A gear pump draws hydraulic oil from the foot of a tank through a rubber suction hose. The tank needs an outlet that the hose can be pushed over and clamped to.

- The tank's wall is 3 mm mild steel sheet. Its opening will be cut to suit the outlet's bore.
- Datum: the tank's underside and its middle plane. The outlet's axis is level, 65 mm up and 100 mm to the side.
- A second hose, 35 mm outside, leaves parallel to it with its axis 45 mm away.
- Flow: 74 l/min. Keep the oil below 1.2 m/s so that the pump doesn't cavitate.
- Slight suction while the pump runs; at rest, up to 735 mm of oil above the outlet's axis. Warm oil, vibration from the hose.
- Leak-tight for the tank's life; two a year.

Flow sets the bore. At 1.2 m/s, 74 l/min needs at least 1,030 mm², a 36.2 mm circle. Tube of 42 × 2 mm has a 38 mm bore, and the oil runs at 1.23 × 10⁶ / 1,134 = 1.09 m/s.

The 42 mm outside leaves room for a hose with a 4 mm wall. At 50 mm over the rubber, it passes the neighbouring hose with 2.5 mm to spare. Clamp bands under 1 mm thick pass there too, but their screws stand out further and must face away from the neighbour.

The stub is a plain length of S235 tube, sawn square at 45 mm, which is long enough for the hose and two 12 mm clamps side by side. Left sharp, its free end would cut the hose's lining and could shed burrs into the pump: before the stub is welded on, that end gets a 1 mm chamfer outside, and the bore is deburred with a 0.3 mm chamfer at both ends, since the oil runs past both to the pump. It stands on the outside of the tank's wall and is welded all round, so no thread or gasket can leak. The 2 mm wall suits a weld to 3 mm sheet. It has no bead or barb, so the clamps alone hold the hose. With the pump at rest, 735 mm of oil pushes outward at 870 × 9.81 × 0.735 = 6,300 Pa, or 0.06 bar. Over the 42 mm circle that is only 9 N, but a hose that creeps off under vibration empties the tank, hence the second clamp.

The part in FreeCAD (millimetres):

```python
"""Suction stub, drawn upright on its own axis: z = 0 is the outer face of the tank's wall, and z points out of the tank."""

import FreeCAD as App
import Part
from FreeCAD import Vector

OUTLETS = {"Suction stub": (42, 100), "Charge stub": (29, 55)}
OUTLET_LONG = 45
LEAD_IN, EDGE_BREAK = 1, 0.3  # chamfers: outside at the free end, and in the bore at both ends


def rims(shape, d):
    """The circular edges of diameter d."""
    return [e for e in shape.Edges if isinstance(e.Curve, Part.Circle) and abs(e.Curve.Radius - d / 2) < 1e-4]


name = "Suction stub"
diameter = OUTLETS[name][0]
bore = diameter - 4

tube = Part.makeCylinder(diameter / 2, OUTLET_LONG).cut(Part.makeCylinder(bore / 2, OUTLET_LONG))

stub = tube.makeChamfer(EDGE_BREAK, rims(tube, bore))  # no burrs for the pump
free_end = [e for e in rims(stub, diameter) if abs(e.Curve.Center.z - OUTLET_LONG) < 1e-4]
stub = stub.makeChamfer(LEAD_IN, free_end)  # spares the hose's lining; the foot stays square for its weld

result = stub
Part.show(result)
```
